In our scissor lift, a hydraulic cylinder raises the two inner arms through a pair of levers. Please design the cross member that joins levers and arms.

The datum is the lift's middle plane. The arms' inner faces are 162 mm either side of it. The arms are 46 mm deep, and the member's axis meets them on their centreline. The levers are 12 mm thick and sit from 13 to 25 mm either side of the middle. Their opening can be cut to suit your section. The cylinder pulls on neither side alone: it pushes on both levers together with up to 12.5 kN, at up to 111 mm from the member's axis. As the lift rises, the push swings from 22° to 79° off the arms' centreline.

The frame is steel, welded and then painted, and works outdoors. We build five lifts a year.

The member is bent and twisted at once, so a closed section is right. I use square tube, 40 × 40 × 4 mm, sawn to 324 mm to fit between the arms. On a 46 mm arm it leaves 3 mm at each edge for the weld.

At 12.5 kN each lever brings 6.25 kN:
- Bending, as if the ends were free to turn: 6,250 × 143 mm = 894 N m. When the push lies along the section's diagonal, the rounded corner is 25.8 mm out: 894 N m × 25.8 mm / 116,000 mm⁴ = 199 MPa.
- Twist in each half: 6,250 × 111 mm = 694 N m. Over 2 × 1,282 mm² × 4 mm that is 68 MPa.

Together they make at most √(199² + 3 × 68²) = 231 MPa. S355 gives a margin of 1.5, where S235 would be at its yield, so I take S355.

The square shape also keeps the levers from turning on the tube before they are welded. The tube has no holes.

The model, in CadQuery:

```python
"""Torque tube."""

import cadquery as cq

ARM_T = 15
OUTER_Y, FINGER_GAP = 207, 30  # inside face of the outer arms; the gap between the arms, and to the tracks, is that of EN 1570-1
INNER_Y = OUTER_Y - FINGER_GAP - ARM_T
TORQUE_TUBE = (40, 4)

w = TORQUE_TUBE[0]
h = TORQUE_TUBE[0]
wall = TORQUE_TUBE[1]
length = 2 * INNER_Y

bore = (
    cq.Workplane("XY")
    .box(length, w - 2 * wall, h - 2 * wall)
    .edges("|X")
    .fillet(wall / 2)
)
tube = (
    cq.Workplane("XY")
    .box(length, w, h)
    .edges("|X")
    .fillet(1.5 * wall)
    .cut(bore)
)

result = tube
```
